- Job: upright of a handling robot's frame, and guide housing for one carriage. 80 a year.
- Datum: column axis; x outward, y sideways, z up from the lower end.
- Base plate at z = 0 and head block at z = 1900, each with holes for M8 at (31, ±64.5), M6 at (-33, ±73) and 6 mm pins at (27.5, ±45.5).
- Two rails, 15 wide and 1240 long, from z = 598.3, on x = 17 at y = ±54; M4 screws every 60. One rail needs a straight shoulder.
- A belt loop runs inside: x ±18, y ±32.3. Its clamp travels with the carriage and reaches x ±26 and y = 35.8.
- The carriage slides in from the upper end and stands out through the open side at -x; it reaches y ±72.3 inside and ±65 at the opening.
- Stop block on x = 15.5, with pins at y = ±44.5, z = 425.3; takes 8 kN downward.
- Guard-panel holders clamp anywhere along both edges with M6 slot nuts.
- Grease access from both sides at mid-height, x = -5; an M20x1.5 plug closes each hole.

The rails, belt and holders need the same section over 1.9 m, and 80 a year is 152 m of it, so I extrude it in 6063-T6. It is a channel of 160 x 80 mm, open toward the carriage.

The side walls are 5 mm, and 4 mm at the shallow groove outside. Each leg ends in a thicker boss that takes an M6 thread and leaves the carriage 2.5 mm. Behind the belt the back is 11.5 mm thick, and the trough's rounded corners keep about 7 mm of metal to the outer T-slots, so both rail seats hang on a stiff back.

An extruded face isn't straight enough for a rail. Two seats are milled 1.5 mm deep: one gives the master rail its shoulder, the other leaves 0.5 mm of play so that the second rail can be aligned. T-slots under the rails take tapped bars, so there are no rows of holes to tap in the column itself.

Both ends are milled, tapped and bored for pins. A hole in each side, tapped M20x1.5 for its plug, gives grease access.

CAD program (FreeCAD, mm):

```python
"""Column. The origin is on its axis at mid-length, 950 above the brief's z = 0.
BASE_Z, COLUMN_Z, MIDDLE_Z, RAIL_Z, JOINT_LOWEST and STOP_Z count from the floor."""

import math

import FreeCAD as App
import Part
from FreeCAD import Vector

PITCH = {3: 0.5, 4: 0.7, 5: 0.8, 6: 1, 8: 1.25, 10: 1.5, 12: 1.75, 20: 2.5}  # ISO 261 coarse threads
LEAD_IN = 0.5
DOWEL_D = 6
DOWEL_L = 16
DOWEL_SEAT = 10
DOWEL_ROOM = 1.5
FOOT_GAP = 47
FOOT_H = 100
PLATE_T = 15
COLUMN_L = 1900
BASE_Z = FOOT_GAP + FOOT_H
SEAT_CUT = 0.3
COLUMN_Z = BASE_Z + PLATE_T - SEAT_CUT
MIDDLE_Z = COLUMN_Z + COLUMN_L / 2
COLUMN_W, COLUMN_D, COLUMN_WALL, COLUMN_EDGE_R = 160, 80, 5, 1.5
INNER_X, OUTER_X = -COLUMN_D / 2, COLUMN_D / 2
RIDGE_X, TROUGH_X, TROUGH_W, TROUGH_R = 15.5, 28.5, 77, 3  # a ridge for each rail, and the belt's trough between them, 7 from each face slot
LEG_BOSS_X, LEG_BOSS_Y = -27, 67.5  # the legs end in bosses for screws
FACE_SLOT_Y, FACE_SLOT = 45, (8, 2, 11, 3.5)  # opening, lip, width, depth; for DIN 562 M6 nuts
EDGE_SLOT_X, EDGE_SLOT = 30, (6.4, 2.5, 11, 7)
MARK_X, MARK_W, MARK_DEPTH = -22, 3, 1
PORTS, LEG_PORTS, COLUMN_DOWELS = ([(x, side * y) for side in (-1, 1)] for x, y in ((31, 64.5), (-33, 73), (27.5, 45.5)))
PORT_THREAD = 22
PLUG_X = -5
PLUG_D = 20
RAIL_W = 15
RAIL_L = 1240
RAIL_Z = 1380
FLOOR_X, RAIL_Y, RAIL_SLOT, RAIL_SEAT_W, RAIL_PLAY = 17, 54, (4.6, 2, 8.5, 4.5), 20, 0.5
RAIL_SEAT_Y = [side * (RAIL_Y + (RAIL_SEAT_W - RAIL_W) / 2 - play) for side, play in ((-1, 0), (1, RAIL_PLAY))]
RAIL_SEAT_Z = RAIL_Z - RAIL_L / 2 - MIDDLE_Z
CARRIAGE_TOP = 20
CARRIAGE_L = 350
CARRIAGE_BOTTOM = CARRIAGE_TOP - CARRIAGE_L
BUFFER_SLEEVE = 60
BUFFER_STROKE = 50
OVERRUN = 10
BUFFER_REACH = OVERRUN + BUFFER_STROKE + BUFFER_SLEEVE
JOINT_LOWEST = 1150  # the lowest working height of the carriage's joint
STOP_Z = JOINT_LOWEST + CARRIAGE_BOTTOM - BUFFER_REACH
STOP_HOLES = [STOP_Z - RAIL_Z - drop for drop in (83, 143)]  # for the stop block's screws in the tapped bars, from the rails' middle
STOP_DOWELS = [(y, RAIL_Z + sum(STOP_HOLES) / 2 - STOP_Z) for y in (-44.5, 44.5)]


def hole(point, outward, d, depth):
    """A hole in a face that looks outward."""
    return Part.makeCylinder(d / 2, depth, point, -outward)


def tapped(point, outward, size, depth):
    pitch = PITCH[size]
    return [
        hole(point, outward, size, depth),
        hole(point, outward, round(size - pitch, 1), depth + 2 * pitch),
    ]


def bored(point, outward, d, depth):
    """A seat with its lead-in."""
    return [
        hole(point, outward, d, depth),
        Part.makeCone(d / 2 + LEAD_IN, d / 2, LEAD_IN, point, -outward),
    ]


def rounded(corners):
    """A face from (x, y, radius) corners, all of them square."""
    points = [Vector(x, y, 0) for x, y, radius in corners]
    starts, middles, ends = [], [], []
    for i, corner in enumerate(corners):
        point, radius = points[i], corner[2]
        back = (points[i - 1] - point).normalize()
        ahead = (points[(i + 1) % len(points)] - point).normalize()
        starts.append(point + back * radius)
        middles.append(point + (back + ahead) * (radius * (1 - math.sqrt(0.5))))
        ends.append(point + ahead * radius)
    edges = []
    for i, corner in enumerate(corners):
        if corner[2]:
            edges.append(Part.Arc(starts[i], middles[i], ends[i]).toShape())
        edges.append(Part.LineSegment(ends[i], starts[(i + 1) % len(corners)]).toShape())
    return Part.Face(Part.Wire(edges))


def t_slot(opening, lip, width, depth):
    """A T-slot that opens toward +x at the origin. The die's radius of 0.2 in its corners is left off"""
    half = [(lip, opening / 2), (-lip, opening / 2), (-lip, width / 2), (-lip - depth, width / 2)]
    points = [Vector(x, y, 0) for x, y in half + [(x, -y) for x, y in half[::-1]]]
    return Part.Face(Part.makePolygon(points + points[:1]))


IN = Vector(-1, 0, 0)
LEFT = Vector(0, 1, 0)
UP = Vector(0, 0, 1)


def column_section():
    face_slot, edge_slot, rail_slot = t_slot(*FACE_SLOT), t_slot(*EDGE_SLOT), t_slot(*RAIL_SLOT)
    wall = COLUMN_W / 2 - COLUMN_WALL
    half = [(INNER_X - 1, LEG_BOSS_Y, 0), (LEG_BOSS_X, LEG_BOSS_Y, 1), (LEG_BOSS_X, wall, 1), (RIDGE_X, wall, 1), (RIDGE_X, TROUGH_W / 2, 1), (TROUGH_X, TROUGH_W / 2, TROUGH_R)]
    channel = rounded(half + [(x, -y, r) for x, y, r in half[::-1]])
    outline = [(INNER_X, -COLUMN_W / 2), (OUTER_X, -COLUMN_W / 2), (OUTER_X, COLUMN_W / 2), (INNER_X, COLUMN_W / 2)]
    section = rounded([(x, y, COLUMN_EDGE_R) for x, y in outline]).cut(channel)
    for side in (1, -1):
        section = section.cut(face_slot.translated(Vector(OUTER_X, side * FACE_SLOT_Y, 0)))
        section = section.cut(edge_slot.rotated(Vector(0, 0, 0), UP, side * 90).translated(Vector(EDGE_SLOT_X, side * COLUMN_W / 2, 0)))
        section = section.cut(rail_slot.rotated(Vector(0, 0, 0), UP, 180).translated(Vector(FLOOR_X, side * RAIL_Y, 0)))
        section = section.cut(Part.makePlane(MARK_W, 2 * MARK_DEPTH, Vector(MARK_X - MARK_W / 2, side * COLUMN_W / 2 - MARK_DEPTH, 0)))
    return section.Faces[0]


def rail_seat(y):
    """The seat's room, round at its lower end and open at the column's top."""
    low, high = y - RAIL_SEAT_W / 2, y + RAIL_SEAT_W / 2
    a, b = Vector(RIDGE_X, low, RAIL_SEAT_Z), Vector(RIDGE_X, high, RAIL_SEAT_Z)
    c, d = Vector(RIDGE_X, high, COLUMN_L), Vector(RIDGE_X, low, COLUMN_L)
    bottom = Vector(RIDGE_X, y, RAIL_SEAT_Z - RAIL_SEAT_W / 2)
    wire = Part.Wire([
        Part.Arc(a, bottom, b).toShape(),
        Part.LineSegment(b, c).toShape(),
        Part.LineSegment(c, d).toShape(),
        Part.LineSegment(d, a).toShape(),
    ])
    return Part.Face(wire).extrude(Vector(FLOOR_X - RIDGE_X, 0, 0))


STOP_DOWEL_SEATS = [Vector(RIDGE_X, y, STOP_Z + z - MIDDLE_Z) for y, z in STOP_DOWELS]

section = column_section()
column = section.translated(Vector(0, 0, -COLUMN_L / 2)).extrude(Vector(0, 0, COLUMN_L))

cuts = [rail_seat(y) for y in RAIL_SEAT_Y]
for end in (1, -1):
    for ports, size in ((PORTS, 8), (LEG_PORTS, 6)):
        for x, y in ports:
            cuts += tapped(Vector(x, y, end * COLUMN_L / 2), UP * end, size, PORT_THREAD)
    for x, y in COLUMN_DOWELS:
        cuts += bored(Vector(x, y, end * COLUMN_L / 2), UP * end, DOWEL_D, DOWEL_SEAT + DOWEL_ROOM)
for point in STOP_DOWEL_SEATS:
    cuts += bored(point, IN, DOWEL_D, DOWEL_L / 2 + DOWEL_ROOM)
cuts.append(hole(Vector(PLUG_X, COLUMN_W / 2, 0), LEFT, PLUG_D, COLUMN_W))

for tool in cuts:
    column = column.cut(tool)

result = column.removeSplitter()
Part.show(result)
```
